- Upright wall across a workbench cabinet, between an end drawer bank (x < 0) and an open shelf bay (x > 0).
- Datum: its drawer-side face x = 0, the bay's front y = 0, the cabinet floor z = 0. The worktop is at z = 770.
- The outer wall's inner face is at y = 693.8.
- A rail crosses the front at y 0–34, z 727–770, and puts up to 0.9 kN on this wall.
- The bay's far post is at x = 622; at least 550 mm must stay open.
- The bay's rear wall meets it at y = 250. On the drawer side, a panel meets it at y = 42 and side walls at y = 75.4 and 668.6.
- Shelf ledges hook in at y = 93 and 207, 115 N each ledge, in 9 mm square holes at 38 mm pitch, lowest row z = 43.
- Indoors, oily. 1,500 a year.

One sheet can divide the cabinet, hold the shelves and prop the rail. I use 1.2 mm DC01, punched on a turret for the square holes, then folded and powder coated.

The holes fill only the part seen from the bay: six columns from y = 55 to 245, in 18 rows. The last column ends just before the bay's rear wall.

At the front the sheet folds into an upright 27 mm wide with a 20 mm return. This leaves 595 mm open to the far post. The front face alone has 27 x 1.2 mm of section, so 0.9 kN gives 28 MPa. The top is notched 34 mm deep and 43 mm high, and the rail passes through in one piece and sits on the upright.

At the other end a 16 mm flange lies flat against the outer wall for spot welds.

CAD program (FreeCAD, mm):

```python
"""Partition."""

import FreeCAD as App
import Part
from FreeCAD import Vector

W = 695
SILL = 198
TOP = 968
HIGH = TOP - SILL
T = 1.2
LAP = 16
RETURN = 20
UPRIGHT = 27
RAIL_H = 43
RAIL_TOP = 34
SQUARE, PITCH, ROWS, ROW_Z = 9, 38, 18, 241
END_Y = 93
BAY_COLUMNS = 6


def rounded_box(length, width, radius, corner):
    box = Part.makeBox(length, width, HIGH, corner)
    upright_edges = [e for e in box.Edges if e.BoundBox.ZLength > HIGH / 2]
    return box.makeFillet(radius, upright_edges)


# folded sheet: a rounded tube, opened between the lap and the return
outside = rounded_box(UPRIGHT, W - T, 2 * T, Vector(0, 0, 0))
inside = rounded_box(UPRIGHT - 2 * T, W - 3 * T, T, Vector(T, T, 0))
wall = outside.cut(inside)
opening = Part.makeBox(UPRIGHT, W, HIGH, Vector(LAP, RETURN, 0))
wall = wall.cut(opening)

# room for the top rail
rail = Part.makeBox(UPRIGHT, RAIL_TOP, RAIL_H, Vector(0, 0, HIGH - RAIL_H))
wall = wall.cut(rail)

# square holes of the tool wall, from its first column and lowest row
first, low = END_Y - PITCH, ROW_Z - SILL
perforation = Part.makeCompound([
    Part.makeBox(
        4 * T, SQUARE, SQUARE,
        Vector(-2 * T, first + column * PITCH - SQUARE / 2, low + row * PITCH - SQUARE / 2),
    )
    for column in range(BAY_COLUMNS)
    for row in range(ROWS)
])

result = wall.cut(perforation)
Part.show(result)
```
